- This piece spreads the load of one bed support over a tube of the stand and anchors the stud that holds the bed down.
- Datum: the stud's axis, on the tube's top face. "In" means toward the track's middle.
- Stud: M16, from above; its end stays 1 mm above the tube.
- Two jack screws M12 press down from above, 42 mm to either side along the tube.
- Tube: 80 mm wide, its middle 2 mm in. Two M10 screws enter a tapped bar inside it, 7 mm in and 100 mm to either side along.
- The bed's ear hangs 45 mm above the tube. Outward, stay within the tube's edge at 38 mm.
- Loads: 19 kN of stud tension against the jacks; 15 kN of lift in an emergency stop.
- Chips and coolant. 800 a year.

Two jacks pushing and one stud pulling would dent a 4 mm tube wall, so a thick plate lies between. It is cut by plasma from 20 mm S235, then drilled, tapped and blackened.

Lift decides the thickness. With 15 kN at the stud and the M10 screws 200 mm apart, the moment is 15 × 200 / 4 = 750 N m. The jacks still press during the lift: at most, with their whole 19 kN, they add 19 × 84 / 4 = 399 N m, which makes 1,149 N m. Across the stud hole 104 mm of width remains, with a modulus of 104 × 20² / 6 = 6,930 mm³: 166 MPa, where S235 of this thickness yields at 225 MPa. The same 20 mm gives the M16 stud 19 mm of thread.

The length of 270 mm leaves 35 mm beyond each screw. The pad is 120 mm wide and overhangs the tube on the inner side. The screw holes are 11 mm, plain, so the pad can shift a little to meet the stud.

The model, in FreeCAD:

```python
"""Pad. The origin is the middle of its underside; x points outward, y along the tube, and the stud's axis is at x = 27.
PAD_X, PAD_SCREW_X and STUD_X are measured from the track's middle."""

import FreeCAD as App
import Part
from FreeCAD import Vector

CLEAR = {5: 5.5, 6: 6.6, 8: 9, 10: 11, 12: 13.5}
PAD_L, PAD_W, PAD_T, PAD_R, PAD_X = 270, 120, 20, 12, 235
PAD_SCREW_X, PAD_SCREW_GAP = 255, 200
STUD_X = 262
PAD_HOLES = [(PAD_SCREW_X - PAD_X, b * PAD_SCREW_GAP / 2) for b in (-1, 1)]

pad = Part.makeBox(PAD_W, PAD_L, PAD_T, Vector(-PAD_W / 2, -PAD_L / 2, 0))
pad = pad.makeFillet(PAD_R, [e for e in pad.Edges if e.BoundBox.ZLength > PAD_T / 2])

holes = [Part.makeCylinder(CLEAR[10] / 2, PAD_T + 2, Vector(x, y, -1)) for x, y in PAD_HOLES]
holes.append(Part.makeCylinder(16 / 2, PAD_T + 2, Vector(STUD_X - PAD_X, 0, -1)))
pad = pad.cut(holes)

result = pad
Part.show(result)
```
